Inside a toy robot's shoulder, this part hangs the arm on a pin so that it can spread sideways. All distances are from the pin's axis down the arm, or from the middle of the pin's length.

- Pin: steel, 2.5 mm, front to back, held in bosses whose faces are 4.7 mm either side of the middle.
- Two O-rings, 5 × 2 mm, one at each boss, are squeezed to 1.5 mm for friction.
- The shoulder's wall, 10.8 to 12.4 mm out, has a slot 7.6 mm wide front to back. Its ends stop the part when they are 3.5 mm from the arm's centre line.
- The arm closes round the part from both sides. It has cross walls with facing sides at 15.3 and 20.1 mm, and openings of 7.1 × 6.5 mm (front to back).
- Free length: 23.4 mm.
- Loads: 25 N at the hand, 62 mm down, in any direction across the arm; 90 N pull.
- 60,000 a year.

The hand's push decides the section. The openings allow a stem 7 mm wide and 6.4 mm thick, and I use all of it. Solid, it would be a thick lump to mould, so pockets from both faces make it an H with 2.5 mm rails and a 2.4 mm web. Front to back its modulus is 35 mm³, and 25 N × 57 mm gives 41 MPa where the pockets begin. Acetal yields near 65 MPa, and it also runs well on a steel pin.

The 6.4 mm thickness leaves 1.5 mm to each boss for the rings. They sit on 5.2 mm spigots, which lengthen the hub to 9.1 mm and so steady it on the pin. The bore is 2.8 mm.

In the slot the stem needs room on each side, so that a push front to back goes into the pin and not into the shoulder's shell. The bore's 0.3 mm of play over 8.5 mm of straight length lets the stem lean 0.42 mm at 12 mm out, the hub can slide up to 0.15 mm along the pin, and the stem bends about 0.2 mm under 25 N: up to 0.77 mm in all. A slot 7.6 mm wide leaves only 0.6 mm on each side, so the stem meets the shell. I have asked the shoulder's designer to widen the slot to 8.8 mm, which leaves 1.2 mm on each side, 0.43 mm more than the stem moves. This part keeps its 6.4 mm, because a thinner stem would be weaker and bend further. A sideways push does end in the shell, at the slot's ends, with about 130 N.

Ears 9.4 mm wide, from 15.4 to 20 mm, lock between the arm's cross walls and take the 90 N pull. The part is injection moulded, parted in its middle plane.

The part in FreeCAD (millimetres):

```python
"""Arm link. Origin on the spread pin; the stem runs down -Y into the arm."""

import math
import FreeCAD as App
import Part
from FreeCAD import Vector

THIN_WALL = 1.6
DRAFT, RIB_DRAFT, LEAD_IN = 1, 0.6, 0.3
EASE = 0.1
RUN = 0.15
SPREAD_RING = (5, 2, 1.5)
RING_STRETCH = 0.2
PIN_D = 2.5
LINK_W, LINK_T, LINK_EYE_D, LINK_EAR_W, LINK_EARS, BULKHEAD = 7, 6.4, 8.8, 9.4, (15.4, 20), 1.8
LINK_RAIL, LINK_WEB = 2.5, 2.4  # the stem is an H in section
Z_AXIS = Vector(0, 0, 1)


def tan(degrees):
    return math.tan(math.radians(degrees))


def oblong(w, h, r, y):
    """The bends (centre x, centre y, radius, start angle, end angle) of a rounded rectangle, anticlockwise."""
    a, b = w / 2 - r, h / 2 - r
    return [(a, y - b, r, -90, 0), (a, y + b, r, 0, 90), (-a, y + b, r, 90, 180), (-a, y - b, r, 180, 270)]


def on_bend(bend, angle, z=0, inset=0):
    x, y, radius = bend[:3]
    turn = math.radians(angle)
    return Vector(x + (radius - inset) * math.cos(turn), y + (radius - inset) * math.sin(turn), z)


def outline(bends, z=0, inset=0):
    """A wire at height z round the bends, drawn in by inset."""
    edges = []
    for bend, following in zip(bends, bends[1:] + bends[:1]):
        start, stop = bend[3:]
        a, middle, b = [on_bend(bend, angle, z, inset) for angle in (start, (start + stop) / 2, stop)]
        if abs(bend[2] - inset) > 1e-6:
            edges.append(Part.Arc(a, middle, b).toShape())
        c = on_bend(following, following[3], z, inset)
        if b.distanceToPoint(c) > 1e-6:
            edges.append(Part.makeLine(b, c))
    return Part.Wire(edges)


def rib(bends, tip, root, draft=RIB_DRAFT):
    """A rib or block, or the core of a pocket: that outline at its tip, drafted out toward its root."""
    base = outline(bends, root, -abs(root - tip) * tan(draft))
    return Part.makeLoft([outline(bends, tip), base], True, True)


def drafted(bends, height, draft):
    """A block drafted in from z = 0 up to height, its inside corners opening into cones."""
    inset = height * tan(draft)
    faces = [Part.Face(outline(bends)), Part.Face(outline(bends, height, inset))]
    for bend, following in zip(bends, bends[1:] + bends[:1]):
        start, stop = bend[3:]
        low = min(start, stop)
        side = Part.makeLine(on_bend(bend, low), on_bend(bend, low, height, inset))
        faces.append(side.revolve(Vector(bend[0], bend[1], 0), Z_AXIS, abs(stop - start)))
        a, b = on_bend(bend, stop), on_bend(following, following[3])
        if a.distanceToPoint(b) > 1e-6:
            c = on_bend(following, following[3], height, inset)
            d = on_bend(bend, stop, height, inset)
            faces.append(Part.Face(Part.makePolygon([a, b, c, d, a])))
    skin = Part.makeCompound(faces)
    skin.sewShape()
    return Part.makeSolid(skin.Shells[0])


def turned(profile):
    """Revolves a profile of corners (radius, height) about Z."""
    points = [Vector(r, 0, z) for r, z in profile]
    return Part.Face(Part.makePolygon(points + points[:1])).revolve(Vector(0, 0, 0), Z_AXIS, 360)


first, last = LINK_EARS
end, hub = last + BULKHEAD + 1, LINK_T / 2 + SPREAD_RING[2] - RUN
spigot, eye = (SPREAD_RING[0] + RING_STRETCH) / 2, PIN_D / 2 + RUN
half, inset = LINK_T / 2, LINK_T / 2 * tan(DRAFT)
stem = oblong(LINK_W, end, 0.5, -end / 2)
ears = oblong(LINK_EAR_W, last - first, 0.5, -(first + last) / 2)

# upper half: one outline round eye, stem and ears
neck = math.degrees(math.acos(LINK_W / LINK_EYE_D))
neck_y = -LINK_EYE_D / 2 * math.sin(math.radians(neck))
right = [
    stem[0],
    (LINK_W / 2, -last, 0, 0, -90),
    ears[0],
    ears[1],
    (LINK_W / 2, -first, 0, 90, 0),
    (LINK_W / 2, neck_y, 0, 0, -neck),
]
left = [(-x, y, r, 180 - stop, 180 - start) for x, y, r, start, stop in reversed(right)]
upper = drafted(right + [(0, 0, LINK_EYE_D / 2, -neck, 180 + neck)] + left, half, DRAFT)

# lower half: the inside corners stay sharp
lower = Part.makeCone(LINK_EYE_D / 2 - inset, LINK_EYE_D / 2, half, Vector(0, 0, -half))
lower.rotate(Vector(0, 0, 0), Z_AXIS, -90)  # seam inside the stem
lower = lower.multiFuse([
    Part.makeLoft([outline(bends, -half, inset), outline(bends)], True, True) for bends in (stem, ears)
]).removeSplitter()

link = upper.fuse(lower).removeSplitter()
link = link.fuse(turned([(0, -hub), (spigot - EASE, -hub), (spigot, EASE - hub), (spigot, hub - EASE), (spigot - EASE, hub), (0, hub)]))
link = link.removeSplitter()
top, bottom = LINK_EYE_D / 2 + 0.6, end - THIN_WALL
for s in (1, -1):
    link = link.cut(rib(oblong(LINK_W - 2 * LINK_RAIL, bottom - top, 0.8, -(top + bottom) / 2), s * LINK_WEB / 2, s * LINK_T))
link = link.cut(turned([(0, -hub), (eye + LEAD_IN, -hub), (eye, LEAD_IN - hub), (eye, hub - LEAD_IN), (eye + LEAD_IN, hub), (0, hub)]))

result = link.removeSplitter()
Part.show(result)
```
